Needed 3,600 times a year, this part closes the electronics tray under a drone's motor and is clamped between the tray and the motor's 84 mm foot, where up to 260 N of lift passes. From the motor's axis, with x along the arm, the tray's rim is a 130 x 52 mm rectangle from x -88 to 42 with 6 mm corners, joined to an 82 mm round flange; M4 screws pass at (±19, ±31), M3 threads wait at (-82, ±20), and three 4 mm motor leads rise at x 31, y -9, 0 and 9. On the axis, a bearing of 28 mm outside diameter ends flush with the foot's underside, and a turning 15 mm washer and screw head hang 4 mm below it; spray reaches the joint.

Both neighbours are flat, so the lid can be a flat sheet. I cut it by laser from 2 mm 5052-H32, with the same outline as the tray's rim. The lift passes through the M4 screws, which squeeze the sheet between flange and foot without bending it.

The hole on the axis is 23 mm. That leaves 4 mm all round the turning washer, and the remaining edge still reaches 2.5 mm under the bearing's outer ring, so the ring can't drop out.

The motor leads come up through one window of 12 x 30 mm with 4 mm corners. Three separate holes would have to line up with those in the motor's foot; one window lets the leads find their own way and leaves room for slack. Clearance holes of 4.5 and 3.4 mm take the M4 and M3 screws. Tumbling takes the burr off the edges that the leads touch, and anodising protects the sheet from detergent.

Bare metal faces would let water creep in past the tray's rim, and under the foot to the window, so I bed the lid in neutral-cure silicone of the alkoxy kind, which doesn't attack aluminium or copper; the oxime kind can corrode copper. Before the motor is screwed down, a 1 mm bead goes on the tray's rim, inside the screws, and another on top of the sheet, in one loop round the window and the centre hole, inside the M4 screws and 10 mm clear of the bearing, since it spreads when squeezed. All screws are tightened while the silicone is wet, so that the clamped faces still meet. Whoever opens the tray has to cut the silicone and lay new beads.

The model, in FreeCAD:

```python
"""Controller lid."""

import FreeCAD as App
import Part
from FreeCAD import Vector

CASE_X = (-88, 42)
CASE_W = 52
CASE_TOP = 48
LID_T = 2  # bedded in silicone on both faces, which isn't drawn
LID_SCREWS = [(-82, y) for y in (-20, 20)]
BASE_D = 84
MOTOR_SCREWS = [(x, y) for x in (-19, 19) for y in (-31, 31)]
PHASE_LEADS = [(31, y) for y in (-9, 0, 9)]


def rounded_plate(length, width, radius, at):
    corner = Vector(at[0] - length / 2, at[1] - width / 2, CASE_TOP)
    plate = Part.makeBox(length, width, LID_T, corner)
    uprights = [e for e in plate.Edges if e.BoundBox.ZLength > LID_T / 2]
    return plate.makeFillet(radius, uprights)


case = rounded_plate(CASE_X[1] - CASE_X[0], CASE_W, 6, (sum(CASE_X) / 2, 0))
flange = Part.makeCylinder(BASE_D / 2 - 1, LID_T, Vector(0, 0, CASE_TOP))
lid = case.fuse(flange).removeSplitter()

lid = lid.cut(rounded_plate(12, 30, 4, PHASE_LEADS[1]))
for places, d in ((MOTOR_SCREWS, 4.5), (LID_SCREWS, 3.4), ([(0, 0)], 23)):
    for x, y in places:
        lid = lid.cut(Part.makeCylinder(d / 2, LID_T, Vector(x, y, CASE_TOP)))

result = lid
Part.show(result)
```
